- Closes the bay of two AAA cells in a toy's transmitter. EN IEC 62115 applies: it opens only with a tool, and no fixing may come loose.
- Datum: bay centre on the outer back face; x along the cells, y up, z inward.
- Recess in the shell: 52.6 x 25.2 mm, 1.7 mm corners, 1.3 mm deep. The bay inside it is 50.2 x 22.8 mm.
- Below the bay, two slots 6.4 mm wide at x ±14 run behind the shell's 1.2 mm back wall, whose edge is at y −12.6. They end at y −14.4.
- Above it, a pocket 7.4 mm wide runs to y 18.1, with its floor at z 3.6. At (0, 15) is a 2.8 mm bore, then a 1.75 mm pilot from z 7.7.
- Stock screw: 2.2 mm thread, 10 mm long, necked to 1.5 mm under a 1.83 mm high head.
- The cells begin at z 1.55. In a fall, their 23 g strikes the door.
- 200,000 a year.

One screw is the least that demands a tool, so the opposite edge has to hold itself. Two 6 mm tongues reach 1.2 mm behind the shell's back wall. The door is tilted in, tongues first, and swung shut.

The plate is 1.3 mm ABS, flush in its recess with 0.2 mm play all round, and it stays 0.25 mm clear of the cells.

At the screw, the door steps inward to a tab 7 mm wide and 1.7 mm thick. It rests on the pocket's floor, and the sunken outer side takes the screw head below the back face.

The tab's hole is 1.9 mm. The 2.2 mm thread cuts its way through once; after that the 1.5 mm neck turns freely and the screw hangs in the door. Pulled while it is turned, it could wind back out through that thread, so this needs a test.

The mould's parting line steps at the tongues and the tab, which avoids slides.

The model, in CadQuery:

```python
"""Battery door. Its origin is on the transmitter's face; the brief's datum lies at (0, -6, -28.8), with the same axes."""

import cadquery as cq

BACK = -28.8
DOOR_HOLE = 1.9
BAY_Y = -6
BAY_L = 50.2
BAY_W = 22.8
DOOR_T, DOOR_LAP, DOOR_TAB_W, DOOR_TAB_T, DOOR_SCREW_Y, DOOR_SCREW_Z = 1.3, 1, 7, 1.7, 9, -26.9
TONGUE_X, TONGUE_W = 14, 6

seat, lower = BACK + DOOR_T, BAY_Y - BAY_W / 2
door = (
    cq.Workplane("XY", origin=(0, BAY_Y, BACK))
    .rect(BAY_L + 2 * DOOR_LAP, BAY_W + 2 * DOOR_LAP)
    .extrude(DOOR_T)
    .edges("|Z")
    .fillet(1.5)
)

step = BAY_Y + BAY_W / 2 + DOOR_LAP
# the tab is sunk, so that the screw's head lies flush
riser = cq.Workplane("XY", origin=(0, step - DOOR_TAB_T, BACK)).box(
    DOOR_TAB_W, DOOR_TAB_T, DOOR_SCREW_Z + DOOR_TAB_T - BACK, centered=(True, False, False)
)
tab = (
    cq.Workplane("XY", origin=(0, step - DOOR_T, DOOR_SCREW_Z))
    .box(DOOR_TAB_W, DOOR_SCREW_Y + 2.8 - step + DOOR_T, DOOR_TAB_T, centered=(True, False, False))
    .edges("|Z")
    .fillet(0.9)
)
screw_hole = (
    cq.Workplane("XY", origin=(0, DOOR_SCREW_Y, DOOR_SCREW_Z))
    .circle(DOOR_HOLE / 2)
    .extrude(DOOR_TAB_T)
)
door = door.union(riser).union(tab.cut(screw_hole))

for x in (-TONGUE_X, TONGUE_X):
    tongue = (
        cq.Workplane("YZ", origin=(x, 0, 0))
        .polyline([
            (lower + 0.5, seat),
            (lower + 0.3, seat + 1.1),
            (lower - 2.2, seat + 1.1),
            (lower - 2.4, seat + 0.4),
            (lower - 1.8, seat),
        ])
        .close()
        .extrude(TONGUE_W / 2, both=True)
    )
    door = door.union(tongue)

result = door
```
